- Anchors the stationary cup of a large strain wave gear to a joint's motor housing, and clamps the main bearings' inner rings.
- Datum: the housing's front face, z = 0, forward positive.
- Housing: 80 mm outside, eight M4 threads on a 56 mm circle from 0°, four 5 mm dowels on it from 22.5°.
- Bearing inner ring: front face at z = −2, fitted on the 80 mm diameter.
- Cup: its 52 mm boss seats at z = 9, with eight M8 screws on a 40 mm circle from 22.5°. Round the boss, its thin floor flexes from z = 11 onward.
- A 25 mm shaft runs through the middle.
- An 88 mm bore turns round the part from z = −1.
- Torque: 420 N m at peak.
- Two per arm, six arms a year.

The difficulty is that the cup's boss, 52 mm across, overlaps the M4 screws on their 56 mm circle. So I make a solid disc thick enough to sink their heads: 7.5 mm counterbores, 6 mm deep, with 4 mm of metal left beneath.

The same thickness gives the M8 screws 9 mm of thread. Each must pass 420 / (8 × 0.020) = 2.6 kN by friction, which is why the threads are cut in 7075-T6. Four reamed dowel holes, finished together with the housing, back up the M4 screws.

The disc is turned in two chuckings. A recess 1 mm deep centres the boss, and its rim stays 1 mm short of the flexing floor. At the rear a lip bored 80.04 mm centres on the housing and reaches back 2.03 mm, so it nips the bearing rings by 0.03 mm. An 86 mm outside leaves 1 mm to the turning bore, and the shaft has 1.5 mm round it.

The part in OpenSCAD (millimetres):

```openscad
// Cup seat. The housing's front face, z = 0 in the brief, lies at z = 42 here; forward is positive in both.

$fn = 96;

eps = 0.01;
CLEARANCE = 4.5;  // for M4
EDGE = 0.5;  // lead-in chamfers
SLIP = 0.02;
MAIN_BORE = 80;
MAIN_W = 10;
MAIN_AT = [12, 30];  // back-to-back pair; at a contact angle of 25 degrees its pressure centres lie 60 apart
MAIN_FRONT = MAIN_AT[1] + MAIN_W;
INNER_SHOULDER = 85;
NOSE = 42;  // front of the motor housing
CARRIER_WEB = 4;
CARRIER_PCD = 56;
CARRIER_SCREWS = 8;
NIP = 0.03;
DOWEL = 5;

// strain wave cup set, size 32
BIG_GEAR_BOSS = 52;
BIG_GEAR_BORE = 26;
BIG_GEAR_CUP_PCD = 40;
BIG_GEAR_CUP_SCREW = 8;

CUP_SCREWS = 8;
CUP_SEAT_AT = 51;
CUP_SEAT_OD = 86;
CUP_SEAT_RIM = CUP_SEAT_AT + 1;

NOSE_LIP = [
    [MAIN_BORE + 0.04, NOSE],
    [MAIN_BORE + 0.04, MAIN_FRONT - NIP, 0.3],
    [INNER_SHOULDER, MAIN_FRONT - NIP],
    [INNER_SHOULDER, MAIN_FRONT + 1]
];
CUP_SEAT = [
    [BIG_GEAR_BORE + 2, NOSE, 0.3],
    each NOSE_LIP,
    [CUP_SEAT_OD, MAIN_FRONT + 1],
    [CUP_SEAT_OD, CUP_SEAT_RIM, EDGE],
    [BIG_GEAR_BOSS + 0.02, CUP_SEAT_RIM, 0.3],
    [BIG_GEAR_BOSS + 0.02, CUP_SEAT_AT],
    [BIG_GEAR_BORE + 2, CUP_SEAT_AT, 0.3]
];

function toward(a, b, distance) = a + distance * (b - a) / norm(b - a);

module bolt_circle(diameter, count, first = 0) {
    for (k = [0 : count - 1])
        rotate([0, 0, first + 360 * k / count])
            translate([diameter / 2, 0, 0])
                children();
}

// Hole from the face at z down to the given depth.
module drill(d, z, depth) {
    translate([0, 0, z - depth])
        cylinder(d = d, h = depth + eps);
}

// Hole that opens both the face at z and the one at the given depth.
module drill_through(d, z, depth) {
    drill(d, z, depth + eps);
}

// Half section of a turned piece from corners [diameter, z], or [diameter, z, edge] for a chamfer.
module section(outline) {
    n = len(outline);
    p = [for (c = outline) [c[0] / 2, c[1]]];
    polygon([
        for (i = [0 : n - 1])
            each len(outline[i]) > 2
                ? [toward(p[i], p[(i + n - 1) % n], outline[i][2]),
                   toward(p[i], p[(i + 1) % n], outline[i][2])]
                : [p[i]]
    ]);
}

difference() {
    rotate_extrude($fn = 288)
        section(CUP_SEAT);

    bolt_circle(CARRIER_PCD, CARRIER_SCREWS) {
        drill_through(CLEARANCE, CUP_SEAT_RIM, CUP_SEAT_RIM - NOSE);
        drill(7.5, CUP_SEAT_RIM, CUP_SEAT_RIM - NOSE - CARRIER_WEB);
    }

    bolt_circle(CARRIER_PCD, 4, first = 22.5)
        drill_through(DOWEL + SLIP, CUP_SEAT_RIM, CUP_SEAT_RIM - NOSE);

    // threads are drawn plain
    bolt_circle(BIG_GEAR_CUP_PCD, CUP_SCREWS, first = 22.5)
        drill_through(BIG_GEAR_CUP_SCREW, CUP_SEAT_AT, CUP_SEAT_AT - NOSE);
}
```
